Behind the front of a cat toy sit an infrared receiver and a red lamp. This part covers them, lets both kinds of light through and hides the electronics.

Take the centre of the ball-shaped front panel as datum. The panel has an outer radius of 60 mm and a 2 mm wall. Its hole is a slot with round ends, 17.5 mm wide and 12 mm high, cut straight from the front, with its centre 26 mm above the datum. The receiver's lens ends 45.4 mm in front of the datum, 2 mm to the left and 26 mm up. The lamp sits on a board 40.6 mm in front, 3 mm to the right and 28 mm up.

The outside should run on flush with the ball. A finger may push on it with 50 N; cats lick and scratch it. We build 50,000 toys a year, with one each.

Polycarbonate suits this: it is tough, clear when moulded in a polished mould, and can be dyed dark yet pass red and infrared.

The front face is part of the same 60 mm ball as the panel, so it lies flush. The body follows the slot with a gap of 0.1 to 0.2 mm all round. A hollow at the back leaves the face 2 mm thick, so light passes an even wall and the moulding doesn't sink.

A flange 26 mm wide and 8 mm high lies behind the panel and is cemented there. Only its two ends reach past the hole. They give about 62 mm² of joint, so a 50 N push pulls on the cement with 0.8 MPa. The flange is curved like the panel's inside and leaves 0.04 mm for the cement.

CAD program (CadQuery, mm):

```python
"""Window. The origin lies 35 mm below the ball's centre, the brief's datum; z points up and -y to the front."""

import cadquery as cq

WALL = 2
FINE_DRAFT = 0.5  # degrees, on the body and its hollow
BALL_R, BALL_Z = 60, 35
WINDOW_W, WINDOW_H, WINDOW_Z = 17.5, 12, 61
WINDOW_EARS, WINDOW_BACK = (26, 8), WALL + 1.3  # cemented flange and its depth under the ball's face
RUNNING = 0.2
GLUE = 0.04


def ball(grow=0):
    """The panel's ball."""
    return cq.Workplane("XY", origin=(0, 0, BALL_Z)).sphere(BALL_R + grow)


def facing(y, z):
    """A workplane on the middle line that looks to the front."""
    return cq.Workplane("XZ", origin=(0, y, z))


flange = (
    facing(-45, WINDOW_Z)
    .slot2D(*WINDOW_EARS)
    .extrude(15)
    .intersect(ball(-WALL - GLUE))
)
hollow = (
    facing(-45, WINDOW_Z)
    .slot2D(WINDOW_W - 3, WINDOW_H - 3)
    .extrude(15, taper=FINE_DRAFT)
    .intersect(ball(-WALL))
)
window = (
    facing(-45, WINDOW_Z)
    .slot2D(WINDOW_W - RUNNING, WINDOW_H - RUNNING)
    .extrude(15, taper=FINE_DRAFT)
    .intersect(ball())
    .union(flange)
    .cut(ball(-WINDOW_BACK))
    .cut(hollow)
)

result = window
```
